- Fixed jaw and bed of a swivelling machine vise. Datum: rail tops (z), closed gripping face (x, rearward), centreline (y).
- Fixed plate 320 × 77 × 16, bottom at z 4; M10 screws at y ±37, ±111, z 42.5.
- Sliding jaw: skirts 224.16 apart, travel 350. Gibs reach in to y ±92, 18.055 down.
- Drive nut: 108 wide, down to z −52, travels to x 490; enters from below, 90 long.
- Screw axis z −25: bearing 68 × 19 pushes rearward at x −32; bush 44 × 20 behind it; seal 72 × 8 in front; rear journal 27.95, collar at x 548.
- Base: flat seat, radius 171; pivot head 32 × 12 at x 138; two M16 bolts 147 from it at ±57°, 14 for the flange. Half-circle degree scale.
- Without the base: table with 18 mm T-slots across the vise, 80 apart. Two keys 18 wide, 30 long, 5 deep in the sole, M6 screws at x 138, y ±155; the M16 bolts stand in the next slot behind.
- 55 kN on the plate, 62 kN on the bearing.
- Chips, coolant; 1,000 yearly.

Plate and bearing push the fixed jaw in opposite directions, one above the rails and one below. I estimate about 200 N/mm² at the jaw's root, still to be tested. That rules out grey iron, so the body is ductile iron, sand cast with cores.

- **Fixed jaw:** two pockets from below save iron but leave about 28 mm behind the plate's seat. The bearing pushes on a 25 mm wall.
- **Rails:** 224 wide with lips 18 thick, tops ground. A 140 mm window between them clears the nut.
- **Floor:** a chute of 160 × 126 lets chips out and the nut in. Two pairs of ribs, 22 wide, stiffen the bed's walls.
- **Screw seats:** bored in line, the bearing's with 0.5 mm of float.
- **Flange:** 14 thick, radius 172, with a blind 32 pivot bore 13 deep. Two opposite flats carry index lines, so a half-circle scale reads all round.

A keyway also crosses the sole.

CAD program (CadQuery, mm):

```python
"""Body."""

import cadquery as cq
from math import acos, cos, degrees, radians, sin, sqrt, tan

DRAFT, STOCK, EDGE_R, COVE_R = 2, 3, 3, 5
CHAMFER = 1
BREAK = 0.4
CAST_CHAMFER = STOCK + CHAMFER  # round a face that is machined, so that the cut leaves no square edge
BASE_W = 372
TRACK_R = 147
INDEX_ANGLE = 105
KEY_W = 18
KEYWAY = 5
PIVOT_HEAD_D = 32
PIVOT_SEAT = 13
PIVOT_X, SOLE, FLOOR, AXIS_Z = 138, -73, -59, -25
BED_START, BED_END, RAILS_W, WALLS_W, LIP = -7, 540, 224, 176, 18
WINDOW_END, WINDOW_W, BAY_W, BAY_END = 490, 140, 152, 503
RIB_XS, RIB_W = (162, 338), 22
CHUTE_START, CHUTE_END, CHUTE_W = 315, 475, 126
SPINE_W, SPINE_H = 52, 4
FRONT, BLOCK_W, BLOCK_TOP, SLOPE_X, SLOPE_Z = -81, 264, 55, -58, 24
STEP_X, STEP_W, STEP_TOP, NOSE, LEDGE = 40, 304, 70, 9, 4  # both jaws
RIDGE_X, RIDGE_L, RIDGE_H, RIDGE_W = -25, 7, 5, 292  # rises behind the fixed plate
ROOT_R = 3  # where the fixed jaw meets the rails
FLANGE_R, FLANGE_NECK_W, FLANGE_TIP_X, FLANGE_TIP_W, FLANGE_TAPER = 172, 256, 520, 200, 11
POCKET_XS, POCKET_W, POCKET_YS, POCKET_TOP = (-67, -41), 74, (-81, 81), 12  # the wall behind them ties the fixed jaw to the rails
BOSS_R, BOSS_END, INNER_BOSS_R, INNER_BOSS_X = 30, 548, 22, 497
BOLT_X, BOLT_HOLE_D, FLANGE_KEY_AT = 80, 17.5, 155  # without the base, the bolts stand one T-slot behind the keys
BOLT_ANGLES = [side * degrees(acos(BOLT_X / TRACK_R)) % 360 for side in (1, -1)]
INDEX_R, INDEX_ENDS = 170, (-13, 30)  # flat on the flange's rim
INDEX_DEPTH = 0.5
BEARING_X = -32
BEARING_BORE = 40
BEARING_D = 68
BEARING_FLOAT = 0.5
BEARING_SEAT = 13
BUSH_D = 44
BUSH_L = 20
BUSH_X = BEARING_X + CHAMFER
SEAL_D = 72
SEAL_SUNK = 1.5
PLATE_H = 77
PLATE_T = 16
PLATE_SCREW_YS = (-111, -37, 37, 111)
PLATE_Z = LEDGE + PLATE_H / 2
SCREW_END = 604
SHANK_D = 28
M6_HOLE = (6, 1, 11)
M10_HOLE = (10, 1.5, 19)


def span(x0, x1, width, radius=0, y=0):
    """A rectangle from x0 to x1."""
    sketch = cq.Sketch().push([((x0 + x1) / 2, y)]).rect(x1 - x0, width).reset()
    if radius:
        sketch = sketch.vertices().fillet(radius).reset()
    return sketch


def drafted(outline, z0, z1, edge=0, angle=DRAFT):
    """An outline drawn from z0 to z1 with draft, its far edges rounded."""
    block = cq.Workplane("XY", origin=(0, 0, z0)).placeSketch(outline).extrude(z1 - z0, taper=angle)
    if edge:
        block = block.faces(">Z" if z1 > z0 else "<Z").edges().fillet(edge)
    return block


def flare(outline, z, way):
    """The cast chamfer round a cored opening in the machined face at z, which looks up (1) or down (-1)."""
    return drafted(outline, z - way * CHAMFER, z + way * STOCK, angle=-45)


def rod(d, x0, x1, z=0):
    """A cylinder along x."""
    return cq.Workplane("YZ", origin=(x0, 0, z)).circle(d / 2).extrude(x1 - x0)


def across(points, width):
    """A profile in x and z, extruded to a width centred on the screw."""
    return cq.Workplane("XZ", origin=(0, width / 2, 0)).polyline(points).close().extrude(width)


def beyond(plane, origin, way=1):
    """The waste past a plane."""
    return cq.Workplane(plane, origin=origin).rect(2 * SCREW_END, 2 * SCREW_END).extrude(way * 100)


def from_pivot(r, angle, aside=0):
    a = radians(angle)
    return PIVOT_X + r * cos(a) - aside * sin(a), r * sin(a) + aside * cos(a)


def tap_drill(d, pitch):
    return round(d - pitch, 1)


def tapped(d, pitch, depth, drilled=0):
    """A blind tapped hole down from the origin, drilled at least three pitches deeper."""
    core, drilled = tap_drill(d, pitch) / 2, max(drilled, depth + 3 * pitch)
    return (
        cq.Workplane("XZ")
        .polyline([(0, 0), (0, -drilled - core * tan(radians(20))), (core, -drilled), (core, -depth), (d / 2, -depth), (d / 2, 0)])
        .close()
        .revolve(360, (0, 0, 0), (0, 1, 0))
    )


m10_hole = tapped(*M10_HOLE)


def coves(x0, x1, width, z):
    """The blends at the foot of two walls that stand width apart."""
    side = width / 2 + COVE_R
    rounds = cq.Workplane("YZ", origin=(x0, 0, z + COVE_R)).pushPoints([(-side, 0), (side, 0)]).circle(COVE_R).extrude(x1 - x0)
    return cq.Workplane("YZ", origin=(x0, 0, z)).rect(2 * side, 2 * COVE_R).extrude(x1 - x0).cut(rounds)


def fixed_jaw_pockets():
    outlines = [span(*POCKET_XS, POCKET_W, 10, y) for y in POCKET_YS]
    return [drafted(outline, SOLE + CHAMFER, POCKET_TOP, edge=COVE_R).union(flare(outline, SOLE, -1)) for outline in outlines]


def bed_room():
    """The cored room between the walls: ribbed bays, window, chip chute, floor spine and inner boss."""
    chute = span(CHUTE_START, CHUTE_END, CHUTE_W, COVE_R)
    room = drafted(span(BED_START, WINDOW_END, WINDOW_W, 2), FLOOR, STOCK, angle=0)
    ends = [BED_START, *[x + side * RIB_W / 2 for x in RIB_XS for side in (-1, 1)], BAY_END]
    for x0, x1 in zip(ends[::2], ends[1::2]):
        room = room.union(drafted(span(x0, x1, BAY_W), FLOOR, -LIP - STOCK, angle=0).edges().fillet(COVE_R))
    room = room.union(drafted(chute, FLOOR, SOLE - STOCK, angle=0))
    room = room.union(flare(span(0, WINDOW_END, WINDOW_W, 2), 0, 1)).union(flare(chute, SOLE, -1))
    spine_top = SPINE_W / 2 - SPINE_H / tan(radians(30))
    spine = (
        cq.Workplane("YZ", origin=(BED_START, 0, FLOOR))
        .polyline([(-SPINE_W / 2, 0), (SPINE_W / 2, 0), (spine_top, SPINE_H), (-spine_top, SPINE_H)])
        .close()
        .extrude(CHUTE_START - BED_START)
    )
    return room.cut(spine).cut(rod(2 * INNER_BOSS_R, INNER_BOSS_X, BED_END, AXIS_Z))


def body_casting():
    bottom, lip = SOLE - STOCK, -LIP - STOCK
    outline = span(FRONT, BED_START, BLOCK_W, 8)
    # stepped fixed jaw, parted at the screw's axis
    block = (
        drafted(outline, AXIS_Z, BLOCK_TOP)
        .cut(across([(FRONT, SLOPE_Z), (SLOPE_X, BLOCK_TOP), (FRONT, BLOCK_TOP)], 2 * BLOCK_W))
        .faces(">Z or >>Z[-2]")
        .edges()
        .fillet(EDGE_R)
        .union(drafted(span(-STEP_X, BED_START, STEP_W), AXIS_Z, STEP_TOP, edge=2))
    )
    # the corner where the block runs into the step
    corner = cq.selectors.BoxSelector((-STEP_X - 1, -BLOCK_W / 2, AXIS_Z + 1), (-STEP_X + 4, BLOCK_W / 2, BLOCK_TOP + 5))
    block = block.edges(corner).fillet(COVE_R)
    block = block.union(drafted(outline, AXIS_Z, bottom)).faces("<Z").edges().chamfer(CAST_CHAMFER)
    ridge = [(RIDGE_X, 0), (STOCK - PLATE_T + 0.5, 0), (STOCK - PLATE_T, RIDGE_H), (RIDGE_X + RIDGE_L, RIDGE_H)]
    block = block.union(across([(x, STEP_TOP + z) for x, z in ridge], RIDGE_W))

    tangent_x, tangent_y = from_pivot(FLANGE_R, 90 - FLANGE_TAPER)
    neck_x = PIVOT_X - sqrt(FLANGE_R**2 - (FLANGE_NECK_W / 2) ** 2)
    foot = (
        cq.Workplane("XY", origin=(0, 0, bottom))
        .moveTo(BED_END - 2, WALLS_W / 2 - 2)
        .lineTo(FLANGE_TIP_X, FLANGE_TIP_W / 2)
        .lineTo(tangent_x, tangent_y)
        .threePointArc((PIVOT_X, FLANGE_R), (neck_x, FLANGE_NECK_W / 2))
        .lineTo(-STEP_X, FLANGE_NECK_W / 2)
        .lineTo(-STEP_X, -FLANGE_NECK_W / 2)
        .lineTo(neck_x, -FLANGE_NECK_W / 2)
        .threePointArc((PIVOT_X, -FLANGE_R), (tangent_x, -tangent_y))
        .lineTo(FLANGE_TIP_X, -FLANGE_TIP_W / 2)
        .lineTo(BED_END - 2, 2 - WALLS_W / 2)
        .close()
        .extrude(FLOOR - bottom)
        .faces(">Z").edges().fillet(EDGE_R)
        .faces("<Z").edges().chamfer(CAST_CHAMFER)
        .union(coves(-STEP_X, FLANGE_TIP_X, WALLS_W, FLOOR))
    )

    # bed, rails and rear boss
    bed = span(-STEP_X, BED_END, RAILS_W + 2 * STOCK)
    beside_walls = (
        cq.Workplane("YZ", origin=(-BOSS_END, 0, lip - RAILS_W / 2))
        .rarray(WALLS_W + RAILS_W, 1, 2, 1)
        .rect(RAILS_W, RAILS_W)
        .extrude(2 * BOSS_END)
        .edges("|X")
        .fillet(EDGE_R)
    )
    boss = cq.Workplane(
        obj=cq.Solid.makeCone(
            BOSS_R + 1, BOSS_R - 1, BOSS_END - BED_END + 2 * STOCK, cq.Vector(BED_END - STOCK, 0, AXIS_Z), cq.Vector(1, 0, 0)
        )
    )
    casting = (
        drafted(bed, AXIS_Z, STOCK)
        .union(drafted(bed, AXIS_Z, bottom))
        .cut(beside_walls)
        .edges()
        .filter(lambda e: e.Center().z < bottom + 0.01 or (e.Center().x > WINDOW_END and e.Center().z > -LIP))
        .chamfer(CAST_CHAMFER)
        .union(boss.faces(">X").edges().chamfer(CAST_CHAMFER))
        .cut(beyond("XY", (0, 0, STOCK)))
        .union(foot)
        .union(block)
    )
    for core in (bed_room(), *fixed_jaw_pockets()):
        casting = casting.cut(core)
    return casting


RAIL_CUT = [(WALLS_W / 2 + 1, AXIS_Z), (BLOCK_W / 2, AXIS_Z), (BLOCK_W / 2, 5), (RAILS_W / 2 - 6, 5),
            (RAILS_W / 2, -1), (RAILS_W / 2, BREAK - LIP), (RAILS_W / 2 - BREAK, -LIP), (WALLS_W / 2 + 1, -LIP)]
TOP_CUT = [(-NOSE, 0), (SCREW_END, 0), (SCREW_END, PLATE_H), (-PLATE_T, PLATE_H), (-PLATE_T, LEDGE), (-NOSE, LEDGE)]
BOSS_CUT = [(BOSS_END - CAST_CHAMFER, STOCK), (BOSS_END + STOCK, -CAST_CHAMFER), (BOSS_END + STOCK, STOCK)]
INDEX_CUT = [(0, INDEX_ENDS[1]), (0, INDEX_DEPTH), (-INDEX_DEPTH, 0), (0, -INDEX_DEPTH), (0, INDEX_ENDS[0]), (10, INDEX_ENDS[0] - 10), (10, INDEX_ENDS[1] + 10)]
INDEX_FLATS = [[from_pivot(INDEX_R + out, INDEX_ANGLE + turn, aside) for out, aside in INDEX_CUT] for turn in (0, 180)]
SEATS = [(SEAL_D, FRONT, BEARING_X - BEARING_SEAT, SEAL_D + 2 * SEAL_SUNK),
         (BEARING_D + BEARING_FLOAT, BEARING_X - BEARING_SEAT, BEARING_X, SEAL_D),
         (BUSH_D, BEARING_X, BUSH_X + BUSH_L, BUSH_D + 2 * CHAMFER)]
SWIVEL_BOLTS = [from_pivot(TRACK_R, a) for a in BOLT_ANGLES]

body = body_casting().cut(beyond("XY", (0, 0, SOLE), -1)).cut(beyond("YZ", (BOSS_END, 0, 0)))

# ways and plate seat
top = across(TOP_CUT, 2 * STEP_W).edges(cq.selectors.NearestToPointSelector((-NOSE, 0, 0))).fillet(ROOT_R)
body = body.cut(top).cut(across(BOSS_CUT, 2 * STEP_W))
for side in (1, -1):
    body = body.cut(cq.Workplane("YZ").polyline([(side * y, z) for y, z in RAIL_CUT]).close().extrude(BOSS_END))
for y in PLATE_SCREW_YS:
    body = body.cut(m10_hole.rotate((0, 0, 0), (0, 1, 0), 90).translate((-PLATE_T, y, PLATE_Z)))

# seal, bearing, bush and rear journal seats, in line
for d, x0, x1, mouth in SEATS:
    seat = (
        cq.Workplane("XY", origin=(0, 0, AXIS_Z))
        .polyline([(x0, 0), (x1, 0), (x1, d / 2), (x0 + (mouth - d) / 2, d / 2), (x0, mouth / 2)])
        .close()
        .revolve(360, (0, 0, 0), (1, 0, 0))
    )
    body = body.cut(seat)
for d, x in ((BEARING_BORE + 1, 0), (SHANK_D, BOSS_END)):
    body = body.cut(rod(d, FRONT, x, AXIS_Z))

# sole: blind pivot bore, keyway for use without the base, swivel bolts, index flats
body = body.cut(cq.Workplane("XY", origin=(PIVOT_X, 0, SOLE)).circle(PIVOT_HEAD_D / 2).extrude(PIVOT_SEAT))
body = body.cut(cq.Workplane("XY", origin=(PIVOT_X, 0, SOLE)).rect(KEY_W, BASE_W).extrude(KEYWAY))
key_screws = [(PIVOT_X, -FLANGE_KEY_AT), (PIVOT_X, FLANGE_KEY_AT)]
for d, points in ((M6_HOLE[0], key_screws), (BOLT_HOLE_D, SWIVEL_BOLTS)):
    body = body.cut(cq.Workplane("XY", origin=(0, 0, SOLE)).pushPoints(points).circle(d / 2).extrude(-SOLE))
for flat in INDEX_FLATS:
    body = body.cut(cq.Workplane("XY", origin=(0, 0, SOLE)).polyline(flat).close().extrude(FLOOR - SOLE))

result = body
```
